The two end walls of a dry block heater's folded steel cover need a lining, so that the outside stays under 70 °C while the block inside runs at 150 °C. Measured inward from the end wall's inner face, heater leads hang at about 10 mm at one end and the block's overhanging rim begins at 10.8 mm; measured down from the underside of the cover's top, which meets the wall in a 1 mm inside radius, the block spans 1.8 to 50.8 mm and an earth tab at the other end starts at 55.6 mm, while the linings of the long walls stand 69.6 mm apart. The piece carries only its own weight, but a spilt tubeful may run down inside the cover, and the 600 needed a year must be made with cheap tooling.

Heat has to be held back from a flat steel wall in a space about 10 mm deep that may get wet. Closed-cell silicone sponge stands the heat beside a 150 °C block and doesn't soak up a spill. Its foil face, turned to the block, throws back most of the radiant heat. A plain outline can be cut from sheet with a steel-rule die, which is cheap enough for 600 a year.

The pad is 49 mm high, the same as the block, so it screens the block's whole end and stops 4.8 mm above the earth tab. Its upper edge sits 1.8 mm below the cover's top, clear of the 1 mm bend, so it lies flat on the wall. At 68.6 mm wide it has 0.5 mm to spare at each side lining. The 5 mm thickness leaves 5.8 mm of air before the block's rim, and at one end the heater leads hang in that gap. By estimate the air and foil resist the heat by 0.21 m²K/W, the sponge by 0.06 and the wall's outside by 0.08, so in a 25 °C room the wall settles near 25 + 125 x 0.08 / 0.35 = 54 °C, under the 70 °C limit. Without the foil it would reach about 70 °C, with nothing to spare. Adhesive on the wall side is enough for so light a piece, and keeps the glue on the cooler face.

The model, in FreeCAD:

```python
"""End insulation, drawn flat: the glued face lies on z = 0 and +z points to the block.

x runs across the end wall and y up it; the origin is the pad's middle, 26.3 mm below the underside of the cover's top.
"""

import FreeCAD as App
import Part
from FreeCAD import Vector

SHEET_T = 1.2
COVER_W = 82
COVER_T = SHEET_T
LAGGING_T = 5  # foil-faced, closed-cell sponge: it neither sheds nor wicks
BLOCK_H = 49
END_LAGGING = (COVER_W - 2 * (COVER_T + LAGGING_T) - 1, BLOCK_H, 1)
length, width, radius = END_LAGGING

board = Part.makeBox(length, width, LAGGING_T, Vector(-length / 2, -width / 2, 0))
corners = [e for e in board.Edges if e.BoundBox.ZLength > LAGGING_T / 2]
board = board.makeFillet(radius, corners)

result = board
Part.show(result)
```
